A hand lever locks each folding arm of a drone, and if the crew fail to latch it, this spring must throw it at least 5° open so that the fault shows. Distances run along the shut lever from its pivot axis: the spring's seat is a flat face 3 mm below that axis, 38 mm wide, from 112 to 159 mm, with two M4 threads 16 mm apart at 151 mm. Nearer the pivot the lever rises, to 11 mm above the axis at 84 mm. Above it, a fixed 45 mm round sleeve runs parallel to the lever from 87 to 174 mm, its underside 20 mm above the pivot axis. One hand must still close the lever, so the spring may press with 40 N at most. It works outdoors, and 160 are made a year.

There are 23 mm between seat and sleeve, room for a leaf but awkward for a coil, which would need a guide. I use hard 301 strip, 0.6 mm thick and 30 mm wide, which resists rust without a coating.

A 15 mm foot takes both screws. The leaf then rises at 24° toward the pivot and touches the sleeve 92 mm from it. Its last 6 mm turn down again, so a rounded crest slides on the sleeve and no cut edge scrapes it.

The shape is that with the lever shut. The first bend is made 15° steeper, so closing the lever bends the 56 mm leaf by about 14.6 mm. At 1.8 N/mm that gives 26 N, within one hand's reach, and about 800 MPa at the foot, which needs hard strip. The push lasts until the lever is about 7° open, since the free crest stands 12.5 mm higher, about 100 mm from the pivot. That is 2° more than needed.

CAD program (build123d, mm):

```python
"""Lever spring. As it sits with the lever shut: it presses on the sleeve with about 26 N, and throws a lever that has not latched 7 degrees open.
The lever's pivot axis runs along y at x = 24, z = -100; the lever reaches from it toward -x, and z points up to the sleeve."""

from math import cos, radians, sin, tan
from build123d import *

TUBE_Z = 57.5
CLEAR = {3: 3.4, 4: 4.5, 5: 5.5, 6: 6.6, 8: 9}
SLEEVE_D = 45
LOCK_Z = -100
LEVER_H = 22
LEVER_END = -135
LEVER_GRIP = 8
KICK_T = 0.6
KICK_W = 30
KICK_R = 2.5
KICK_BASE = 15
KICK_TIP = 6
KICK_ANGLE = 24
KICK_SCREWS = [(LEVER_END + 8, y) for y in (-8, 8)]
DOWN = (Align.CENTER, Align.CENTER, Align.MAX)


def polar(r, angle):
    return r * cos(radians(angle)), r * sin(radians(angle))


def outline(corners):
    """A face through corners (x, y) or (x, y, radius)."""
    spots, ends = [Vector(*c[:2]) for c in corners], []
    for k, (corner, spot) in enumerate(zip(corners, spots)):
        back, on = (spots[k - 1] - spot).normalized(), (spots[(k + 1) % len(spots)] - spot).normalized()
        r, half = corner[2] if len(corner) > 2 else 0, radians(back.get_angle(on)) / 2
        ends.append((spot + back * (r / tan(half)), spot + (back + on).normalized() * (r / sin(half) - r), spot + on * (r / tan(half))) if r else (spot,))
    edges = []
    for here, ahead in zip(ends, ends[1:] + ends[:1]):
        edges += [Edge.make_three_point_arc(*here)] if len(here) == 3 else []
        edges += [Edge.make_line(here[-1], ahead[0])] if (here[-1] - ahead[0]).length > 1e-6 else []
    face = Face(Wire(edges))
    return face if face.normal_at().Z > 0 else -face


def across(face, width, y=0):
    """A side view (x, z), placed so that extruding it by width along +y centres it on y."""
    return Pos(0, y - width / 2, 0) * (Plane.XZ * face)


def drilled(d, depth):
    """A hole from z = 0 down."""
    Cylinder(d / 2, depth, align=DOWN, mode=Mode.SUBTRACT)


GRIP_Z = LOCK_Z - LEVER_H / 2 + LEVER_GRIP


def kick_line():
    """The leaf's underside in (x, z) as far as its crest's corner, which lies so high that the rounded crest touches the sleeve."""
    slope = radians(KICK_ANGLE)
    x, crest = LEVER_END + 1 + KICK_BASE, -TUBE_Z - SLEEVE_D / 2 - KICK_T - KICK_R + KICK_R / cos(slope)
    return [(LEVER_END + 1, GRIP_Z), (x, GRIP_Z), (x + (crest - GRIP_Z) / tan(slope), crest)]


(x0, z0), (x1, _), (x2, z2) = kick_line()
(dx, dz), (nx, nz), mitre = polar(KICK_TIP, -KICK_ANGLE), polar(KICK_T, 90 - KICK_ANGLE), KICK_T * tan(radians(KICK_ANGLE / 2))
section = outline([(x0, z0), (x1, z0, KICK_R + KICK_T), (x2, z2, KICK_R), (x2 + dx, z2 + dz), (x2 + dx + nx, z2 + dz + nz),
                   (x2, z2 + KICK_T / cos(radians(KICK_ANGLE)), KICK_R + KICK_T), (x1 - mitre, z0 + KICK_T, KICK_R), (x0, z0 + KICK_T)])
with BuildPart() as part:
    extrude(across(section, KICK_W), KICK_W, dir=(0, 1, 0))
    with Locations(*[(x, y, GRIP_Z + KICK_T) for x, y in KICK_SCREWS]):
        drilled(CLEAR[4], KICK_T)

result = part.part
```
